We need the piece that ties the rear suspension pivot of a 600 kg rack carrier into its frame. Measure x rearward from the bulkhead's rear face, y from the middle, z from the top of the 6 mm floor plate. Two gussets run 105 back from the bulkhead, with inner faces at y = ±36. All these are welded mild steel. Two pivot seats, each 18 thick along x and 60 wide, stand at x = 46.3 and 89.7 with their feet at z = 13. Each is held from below by two M8 screws at y = ±18 and located by a 6 mm dowel at y = 0. The floor plate is slotted for the screw heads. The feet must share one plane, and the dowels set the pivot's direction. Together the seats pull upward with up to 3.6 kN, and because the castors trail, nearly all of it can fall on one seat. Dry indoor use, 200 a year.

The seats need a flat land and true dowel holes inside a weldment, where machining afterwards would mean putting the whole frame on a mill. So this is a loose bar of S235, laser-cut to 105 x 72 from 15 mm plate to fill the space between the gussets, then faced and reamed before welding.

Facing takes off 2 and leaves the land at 13. It is 66 wide, which gives the 60 seats 3 each side, and runs out at the rear edge. Its front corners are R20 and stay clear of the first seat.

Strength is easy. If one seat pulls the whole 3.6 kN, its two screws, 18 from the gussets, make 1.8 kN × 18 mm = 32 N m. On a strip 35 wide, less a 9 hole and 13 thick, that is about 44 MPa. The two 6 mm dowel holes lie on the centreline, 43.4 apart, and are reamed in the same setting as the land. Welding can pull a free bar out of flat, so the welding fixture holds this one by its land and dowel holes, and the seams are stitched between the holes.

The part in CadQuery (millimetres):

```python
"""Rear bearer. Lies between the gussets, under the rear pivot's seats.

x runs rearward from the vehicle's middle, so the bulkhead's rear face is at x = 337; z = 0 is the floor plate's top.
"""

import cadquery as cq

LENGTH = 980
END_X = LENGTH / 2
PLATE = 6
REAR_WALL_X = 331
GUSSET_Y = 36
GUSSET_L = 105
BEARER_T = 15
FACING = 2
FACED_X = 355
FACED_W = 66
FACED_R = 20
REAR_WALL_BACK = REAR_WALL_X + PLATE
ARM_BOSS_T = 18
PIVOT_BUSH_T = 3.5
SEAT_T = 18
SEAT_SCREWS = 36
SEAT_PLAY = 0.2
SEAT_DOWEL_D = 6
REAR_CASTOR_X = 405
SEAT_IN = ARM_BOSS_T / 2 + SEAT_PLAY + PIVOT_BUSH_T  # from midway between the seats to a seat's inner face
CLEAR = {3: 3.4, 4: 4.5, 5: 5.5, 6: 6.6, 8: 9, 10: 11}
SIDES = (-1, 1)


def grid_of(length, width, x=0, y=0):
    return [(x + i * length / 2, y + k * width / 2) for i in SIDES for k in SIDES]


REAR_SEAT_HOLES = grid_of(2 * SEAT_IN + SEAT_T, SEAT_SCREWS, REAR_CASTOR_X)
REAR_SEAT_DOWELS = [(REAR_CASTOR_X + k * (SEAT_IN + SEAT_T / 2), 0) for k in SIDES]

facing = (
    cq.Workplane("XY", origin=(FACED_X, 0, BEARER_T - FACING))
    .box(END_X - FACED_X, FACED_W, FACING, centered=(False, True, False))
    .edges("|Z")
    .fillet(FACED_R)
)

bearer = (
    cq.Workplane("XY", origin=(REAR_WALL_BACK, 0, 0))
    .box(GUSSET_L, 2 * GUSSET_Y, BEARER_T, centered=(False, True, False))
    .edges("|Z")
    .fillet(3)
    .copyWorkplane(cq.Workplane("XY", origin=(0, 0, BEARER_T)))
    .pushPoints(REAR_SEAT_HOLES)
    .hole(CLEAR[8])
    .pushPoints(REAR_SEAT_DOWELS)
    .hole(SEAT_DOWEL_D)
    .cut(facing)
)

result = bearer
```
